Design the mount for a small worm gearmotor that lifts a robot's door. Take the origin on the output shaft's axis at the gearbox's mounting face, x into the gearbox, z up.

The face covers y -17 to 41 and z ±20, and is tapped M4 at y -9 and 31, z ±14. An 8 mm shaft runs right through and turns. The mount stands on a flat sheet roof at z -29.5, with M4 nuts at x -16, y -6 and 30. Screws go in from above, after the motor has been fitted to the mount.

The shaft has its own bearings at the ends, so the mount only stops the 0.4 kg motor from turning with it. The clutch slips at 0.8 N m. Indoors, two per robot, 2,000 a year.

Two faces at right angles, light loads and 2,000 a year: a bent angle in 2 mm steel, laser-cut and zinc plated.

The upright leg is as wide as the gearbox, 58 mm, and covers all four of its screws. The foot turns away from the gearbox, so both roof screws can be turned from above with the motor in place. The one at y -6 lies partly under the shaft: its 7.6 mm button head reaches y -2.2, and the shaft begins at y -4. It is put into its hole from the side, through the 23 mm between foot and shaft, and tightened with a plain 2.5 mm hex key, which passes the shaft by 0.5 mm; a thicker bit holder does not.

The clutch's 0.8 N m ends up as a pull and push on the two foot screws. They are 36 mm apart, which makes 0.8/0.036 = 22 N each, very little for M4.

A 14 mm hole leaves 3 mm round the turning shaft. The screw holes are 4.5 mm for M4. That play lets the motor settle on the shaft, whose own bearings decide where it runs, before the screws are tightened.

The part in build123d (millimetres):

```python
"""Motor bracket. Origin on the shaft's line, at the gearbox's face."""

from build123d import *

SIDES = (1, -1)
CLEAR = {3: 3.4, 4: 4.5, 5: 5.5, 6: 6.6, 8: 9}
SHEET_T = 1.5
ROOF_Z = 911
ROOF_TOP = ROOF_Z + SHEET_T
SHAFT_Z = 942
GEARBOX = (36, 58, 40)
GEARBOX_NOSE = 17
MOTOR_PITCH = (40, 28)
MOTOR_BRACKET_T = 2
MOTOR_FOOT_X, MOTOR_FOOT_Y, MOTOR_SCREW_Y = -16, (-6, 30), 11


def level(z):
    """Sketch plane in x and y; it looks up."""
    return Plane.XY.offset(z)


def frontal(y):
    """Sketch plane in x and z; it looks forward."""
    return Plane.XZ.offset(-y)


def lateral(x):
    """Sketch plane in y and z; it looks to the right."""
    return Plane.YZ.offset(x)


def grid(centre, pitch):
    """Four points round a centre."""
    return [(centre[0] + a * pitch[0] / 2, centre[1] + b * pitch[1] / 2) for a in SIDES for b in SIDES]


def outline(points, radius=0):
    with BuildSketch() as sketch:
        Polygon(*points, align=None)
        if radius:
            fillet(sketch.vertices(), radius)
    face = sketch.face()
    return face if face.normal_at().Z > 0 else -face


def circles(points, d):
    with BuildSketch() as sketch:
        with Locations(*points):
            Circle(d / 2)
    return sketch.sketch


def pad(plane, sketch, amount, draft=0, mode=Mode.ADD):
    """Extrudes a sketch along the plane's normal, or against it if the amount is negative; draft narrows it on the way."""
    faces = [plane * face if amount > 0 else -(plane * face) for face in sketch.faces()]
    return extrude(faces, abs(amount), taper=draft, mode=mode)


def pocket(plane, sketch, amount, draft=0):
    return pad(plane, sketch, amount, draft, Mode.SUBTRACT)


def drill(plane, points, d, amount):
    return pocket(plane, circles(points, d), amount)


def folded(points, t, radius):
    """Section of bent sheet of thickness t along a middle line, with that inside radius."""
    line = [Vector(*p) for p in points]
    ways = [(b - a).normalized() for a, b in zip(line, line[1:])]
    lefts = [Vector(-w.Y, w.X) for w in (ways[0], *ways, ways[-1])]
    mitres = [(a + b) / (1 + a.dot(b)) * (t / 2) for a, b in zip(lefts, lefts[1:])]
    face = outline([p + m for p, m in zip(line, mitres)] + [p - m for p, m in zip(line, mitres)][::-1])
    for p, m, a, b in zip(line[1:], mitres[1:], ways, ways[1:]):
        inward = m if a.cross(b).Z > 0 else -m
        for corner, r in ((p + inward, radius), (p - inward, radius + t)):
            face = face.fillet_2d(r, [face.vertices().sort_by_distance(corner)[0]])
    return face


t, foot = MOTOR_BRACKET_T, ROOF_TOP - SHAFT_Z
with BuildPart() as bracket:
    pad(frontal(GEARBOX[1] - GEARBOX_NOSE), folded([(-t / 2, GEARBOX[2] / 2 + 1), (-t / 2, foot + t / 2), (MOTOR_FOOT_X - 8, foot + t / 2)], t, t), GEARBOX[1])
    drill(lateral(0), [(0, 0)], 14, -t)
    drill(lateral(0), grid((MOTOR_SCREW_Y, 0), MOTOR_PITCH), CLEAR[4], -t)
    drill(level(foot), [(MOTOR_FOOT_X, y) for y in MOTOR_FOOT_Y], CLEAR[4], t)

result = bracket.part
```
